- Holds the end of a robot arm's limb tube square on a sheet bracket.
- The tube is carbon fibre, 15 mm outside, ±0.1 mm, with a 0.75 mm wall that must not be crushed.
- The tube must turn freely until the joints at its two ends are lined up, then be locked. It must come out again for repair.
- The bracket's four 2-56 screws come from behind on a 16.7 mm circle and reach up to 3.3 mm into the clamp.
- A lead's plug, 12.4 x 3.9 mm, passes through the clamp into the tube.
- Worst loads: 1.37 N m twisting the tube and 2.8 N m bending it.
- 2,000 a year.

Locking after alignment calls for a split collar with one pinch screw. Thin ears and small threads ask for a strong alloy, so it is milled from 7075-T6.

The 6 mm floor takes the bracket screws in threads 4.1 mm deep. Its drilled holes stop at 5 mm, 1 mm short of the tube. A 13.8 x 5 mm slot across the 12 mm bore passes the plug.

The seat is 15.12 to 15.15 mm across, drawn at 15.135 mm, and 9 mm deep. That leaves the largest tube, 15.1 mm, a play of 0.02 to 0.05 mm; in a seat of 15.1 mm it would have none, and would bind instead of turning freely. A tube of 14.9 mm needs the collar to close by up to π × 0.25 = 0.8 mm; the slit between the ears is 1.5 mm. A second slit, 0.5 mm high, runs in above the floor to the bore's axis. Without it the floor would hold the ears' half of the collar open.

An M3 screw at 0.3 N m pulls about 0.3 / (0.2 × 0.003) = 500 N. I estimate 4.6 N m of twist grip; this and bending need testing.

The model, in CadQuery:

```python
"""Tube clamp."""

import math
import cadquery as cq

INCH = 25.4
UNC2 = 0.086 * INCH
M3 = 3
M3_CLEAR = 3.4
TAP_DRILL = {UNC2: 1.8, M3: 2.5}
PATTERN_R = 16.7 / 2
PLUG_SLOT = (13.8, 5, 1.6)  # long, wide, corner: across the bore, it passes the lead's plug nose first
BREAK = 0.3
TUBE_SEAT = 15.135  # 15.12 to 15.15, so that the largest tube, 15.1, still turns
CLAMP_BORE = 12
CLAMP_D, CLAMP_L, CLAMP_FLOOR, CLAMP_LOBE_R, CLAMP_ROUND = 18.5, 15, 6, 2.2, 1.6
CLAMP_THREAD, CLAMP_DRILLED = 4.1, 5
EAR_W, EAR_R, EAR_AT, EAR_ROOT, SLIT = 9, 3.5, 12, 11.5, 1.5  # the ears draw the collar onto a tube that is 0.1 under size before they meet
CROSS_SLIT, CROSS_SLIT_TO = 0.5, 0  # sawn to the bore's axis, it frees the ears' half of the collar, which would not close on the tube otherwise


def polar(r, angle, about=(0, 0)):
    return about[0] + r * math.cos(math.radians(angle)), about[1] + r * math.sin(math.radians(angle))


def ring_of(r, count, start=0):
    return [polar(r, start + 360 * k / count) for k in range(count)]


PATTERN = ring_of(PATTERN_R, 4)


def round_corners(body, radius):
    """The body with the upright edges rounded where lobes or ears leave its round."""
    def on_round(e):
        c = e.Center()
        return abs(math.hypot(c.x, c.y) - CLAMP_D / 2) < 1e-3
    return body.edges("|Z").filter(on_round).fillet(radius)


def plug_slot():
    """On a diagonal, between the screws."""
    long, wide, corner = PLUG_SLOT
    return (
        cq.Workplane("XY")
        .rect(long, wide)
        .extrude(CLAMP_FLOOR)
        .edges("|Z")
        .fillet(corner)
        .rotate((0, 0, 0), (0, 0, 1), 45)
    )


def clamp_foot():
    """The end face, with a lobe round each screw."""
    foot = (
        cq.Workplane("XY")
        .circle(CLAMP_D / 2)
        .extrude(CLAMP_FLOOR)
        .pushPoints(PATTERN)
        .circle(CLAMP_LOBE_R)
        .extrude(CLAMP_FLOOR)
    )
    return round_corners(foot, CLAMP_ROUND)


def clamp_collar():
    collar = (
        cq.Workplane("XY", origin=(0, 0, CLAMP_FLOOR))
        .circle(CLAMP_D / 2)
        .extrude(CLAMP_L - CLAMP_FLOOR)
        .moveTo((EAR_AT + EAR_R) / 2, 0)
        .rect(EAR_AT + EAR_R, EAR_W)
        .extrude(CLAMP_L - CLAMP_FLOOR)
    )
    return round_corners(collar, CLAMP_ROUND)


def ear_waste():
    """What is cut away round the ear, seen along its screw, from the open end round to its root."""
    screw = (EAR_AT, CLAMP_L - EAR_R)
    return (
        cq.Workplane("XZ")
        .moveTo(EAR_AT, CLAMP_L)
        .threePointArc(polar(EAR_R, 0, screw), polar(EAR_R, -45, screw))
        .lineTo(EAR_ROOT, CLAMP_FLOOR)
        .lineTo(2 * EAR_AT, CLAMP_FLOOR)
        .lineTo(2 * EAR_AT, CLAMP_L)
        .close()
        .extrude(EAR_W, both=True)
    )


body = clamp_foot().union(clamp_collar().cut(ear_waste()))
body = (
    body.faces(">Z")
    .workplane(origin=(0, 0, CLAMP_L))
    .cboreHole(CLAMP_BORE, TUBE_SEAT, CLAMP_L - CLAMP_FLOOR)  # the floor stops the tube
    .faces(">Z")
    .edges("%CIRCLE")
    .filter(lambda e: abs(e.radius() - TUBE_SEAT / 2) < 1e-3)
    .chamfer(BREAK)
)

slit = cq.Workplane("XY", origin=(EAR_AT, 0, CLAMP_FLOOR)).box(
    EAR_AT, SLIT, CLAMP_L - CLAMP_FLOOR, centered=(True, True, False)
)
cross_slit = cq.Workplane("XY", origin=(CROSS_SLIT_TO, 0, CLAMP_FLOOR)).box(
    2 * EAR_AT, 2 * CLAMP_D, CROSS_SLIT, centered=(False, True, False)
)
body = body.cut(slit).cut(plug_slot()).cut(cross_slit)

pinch = cq.Workplane("XZ", origin=(EAR_AT, 0, CLAMP_L - EAR_R))
body = body.cut(pinch.circle(M3 / 2).extrude(-EAR_W))
body = body.cut(pinch.circle(M3_CLEAR / 2).extrude(EAR_W))

threads = cq.Workplane("XY").pushPoints(PATTERN).circle(UNC2 / 2).extrude(CLAMP_THREAD)
drilled = cq.Workplane("XY").pushPoints(PATTERN).circle(TAP_DRILL[UNC2] / 2).extrude(CLAMP_DRILLED)

result = body.cut(threads).cut(drilled)
```
